Closes the fixed end of a hydraulic cylinder and passes its force to a cross sleeve on the frame's pin. The datum is the barrel's end face.

Requirements:
- Barrel: S355, 70 mm bore, 82.55 mm outside, with a bevelled end. The joint must be pressure-tight at 270 bar and is never opened.
- Sleeve: S355, 47.6 mm outside, 88 mm long. Its axis crosses the cylinder's at right angles, 35 mm outside the datum.
- Piston: stops against the cap 20 mm inside the datum with 56.5 kN, on a ring from 32 to 57 mm diameter. A 24 mm bolt head stands 6 mm proud of the piston's face.
- An oil way in the barrel starts 26 mm inside the datum and stays open.
- Push 69.3 kN, pull 56.5 kN through the sleeve.
- The frame's ears may come within 44 mm of the cylinder's axis.
- 2,000 a year, welded by hand.

Both neighbours are welded on, so the cap is S355, turned from bar, with one milled seat for the sleeve.

A 69.9 mm spigot centres it in the bore and backs the barrel's weld. It is 20 mm long: its end is the piston's stop, and it leaves the oil way 6 mm clear. A recess 32 mm wide and 10 mm deep takes the bolt's head with 4 mm to spare.

The 86 mm rim is a shoulder on which the barrel's weld is built up. It passes an ear at 44 mm with 1 mm of clearance.

Outside, the cap tapers to 64 mm at its back face, 23 mm from the datum, so a hand torch can reach the sleeve's seam. The seat cuts 11.8 mm into that face and holds the sleeve in line while it is welded. Between seat and recess 21 mm of solid steel remains.

The model, in CadQuery:

```python
"""Base cap."""

import cadquery as cq

EDGE = 0.5  # broken edges
BARREL_X = 35
RIM_D, RIM_W, RIM_R = 86, 8, 10
CAP_L, CAP_TIP_D = 23, 64  # from the barrel's end to the back face
SPIGOT_D, SPIGOT_L = 69.9, 20
RECESS_D, RECESS_L = 32, 10  # in cap and piston, round the bolt's head
BASE_EYE_OD = 47.625
BASE_EYE_L = 88

# half a section through the axis, as (radius, z)
section = [
    (0, -CAP_L),
    (CAP_TIP_D / 2, -CAP_L),
    (RIM_D / 2, -RIM_W),
    (RIM_D / 2, -2 * EDGE),
    (RIM_D / 2 - 2 * EDGE, 0),
    (SPIGOT_D / 2, 0),
    (SPIGOT_D / 2, SPIGOT_L - 2 * EDGE),
    (SPIGOT_D / 2 - 2 * EDGE, SPIGOT_L),
    (RECESS_D / 2, SPIGOT_L),
    (RECESS_D / 2, SPIGOT_L - RECESS_L),
    (0, SPIGOT_L - RECESS_L),
]

cap = (
    cq.Workplane("XZ")
    .polyline(section)
    .close()
    .revolve(360, (0, 0), (0, 1))
    # the rim's back corner
    .edges(cq.selectors.RadiusNthSelector(-1))
    .edges("<Z")
    .fillet(RIM_R)
)

base_eye = (
    cq.Workplane("XZ", origin=(0, 0, -BARREL_X))
    .circle(BASE_EYE_OD / 2)
    .extrude(BASE_EYE_L / 2, both=True)
)

result = cap.cut(base_eye)
```
